The left wall of a sideboard drawer slides on a fixed waxed runner and ties the drawer's front to its back. Datum is the rear face of the front, at its lower edge. The front has a housing 7 mm deep and open below, 12 mm wide at its bottom, with a straight inner wall and an outer wall undercut at 14 degrees. A 3 mm bottom sheet lies 10 mm up, and a 15 mm back starts at 330 mm, taking screws at heights 34 and 100. The runner is 18 mm high with its top at height 76, and reaches 6 mm past the wall's outer face, with 1.5 mm of side play. Overhead, a rail's lower edge is at height 136 and its rear face 9 mm ahead of the datum; an 8 x 40 mm removable peg must meet it after 230 mm of travel, with 100 N. The case ends at 380 mm. 12,000 a year, indoors.

The runner needs a track 7.5 mm deep, and half the thickness should remain behind it, so the wall is 15 mm pine. It is 124 mm high, which passes 12 mm under the rail.

The track is 19 mm high with its upper face at 76 mm, where it rests on the runner. The wall is 375 mm long and runs 30 mm past the drawer's back. That keeps 30 mm more on the runner when the drawer is open.

At the front, a tail 6.8 mm long slides up into the housing. Only its outer cheek slopes; the inner one continues the wall's flat face. With 0.2 mm of play it goes in without fitting.

The peg stands dry in a hole 20 mm deep, centred 225 mm back, so its front meets the rail at 230 mm. It lifts out by hand. A 3.4 mm groove holds the bottom sheet, and two countersunk holes take the back's screws.

CAD program (CadQuery, mm):

```python
"""Left drawer side."""

import math
import cadquery as cq

HEIGHT = 806
TOP_T = 22
T = 18
CASE_H = HEIGHT - TOP_T
RAIL = 52
GAP = 2
SILL_Z, DOOR_OPENING_H = 108, 434
DRAWER_OPENING_H = CASE_H - 2 * RAIL - DOOR_OPENING_H - SILL_Z
FRONT_H = DRAWER_OPENING_H - 2 * GAP
DRAWER_T = 15
MOULD_T = 12
BOX_H = 124
BOX_L = 375
BOX_TAIL = 30
DOVETAIL_W, DOVETAIL_D, DOVETAIL_SLOPE, DOVETAIL_PLAY = 12, 7, 14, 0.2  # sliding dovetails with one cheek, on the outside
TAIL_L, TAIL_FLARE = DOVETAIL_D - DOVETAIL_PLAY, math.tan(math.radians(DOVETAIL_SLOPE))
TAIL_ROOT = DOVETAIL_W - DOVETAIL_PLAY - TAIL_FLARE * DOVETAIL_D
TAIL_TIP = TAIL_ROOT + TAIL_FLARE * TAIL_L
TRACK_D = DRAWER_T / 2
TRACK_H = 19
TRACK_Z = (FRONT_H + T) / 2
FLOOR_Z, FLOOR_GROOVE, FLOOR_IN = 10, 3.4, 6  # groove for the drawer's bottom
BOX_SCREW_Z = (34, 100)
BOX_BACK_Y = BOX_L - BOX_TAIL - DRAWER_T
RUNNER_Y = MOULD_T + DRAWER_T
DRAWER_STROKE, PEG_L = 230, 40  # a peg in the top edge of each side meets the top rail; pulled out, it frees the drawer
DOWEL_D = 8
CLEAR_D = 4.5
SINK_D = 8
PEG_Y = T + DRAWER_STROKE + DOWEL_D / 2 - RUNNER_Y


def make_right_drawer_side():
    side = (
        cq.Workplane("XY")
        .polyline([
            (-DRAWER_T / 2, -TAIL_L),
            (-DRAWER_T / 2 + TAIL_TIP, -TAIL_L),
            (-DRAWER_T / 2 + TAIL_ROOT, 0),
            (DRAWER_T / 2, 0),
            (DRAWER_T / 2, BOX_L),
            (-DRAWER_T / 2, BOX_L),
        ])
        .close()
        .extrude(BOX_H)
    )
    # the runner's track outside, the bottom's groove inside
    grooves = (
        cq.Workplane("XZ")
        .moveTo(DRAWER_T / 2 - TRACK_D, TRACK_Z - TRACK_H)
        .rect(TRACK_D, TRACK_H, centered=False)
        .moveTo(-DRAWER_T / 2, FLOOR_Z)
        .rect(FLOOR_IN, FLOOR_GROOVE, centered=False)
        .extrude(BOX_L, both=True)
    )
    return (
        side.cut(grooves)
        .copyWorkplane(cq.Workplane("YZ", origin=(DRAWER_T / 2, 0, 0)))
        .pushPoints([(BOX_BACK_Y + DRAWER_T / 2, z) for z in BOX_SCREW_Z])
        .cskHole(CLEAR_D, SINK_D, 90)
        .copyWorkplane(cq.Workplane("XY", origin=(0, 0, BOX_H)))
        .pushPoints([(0, PEG_Y)])
        .hole(DOWEL_D, PEG_L / 2)
    )


result = make_right_drawer_side().mirror("YZ")
```
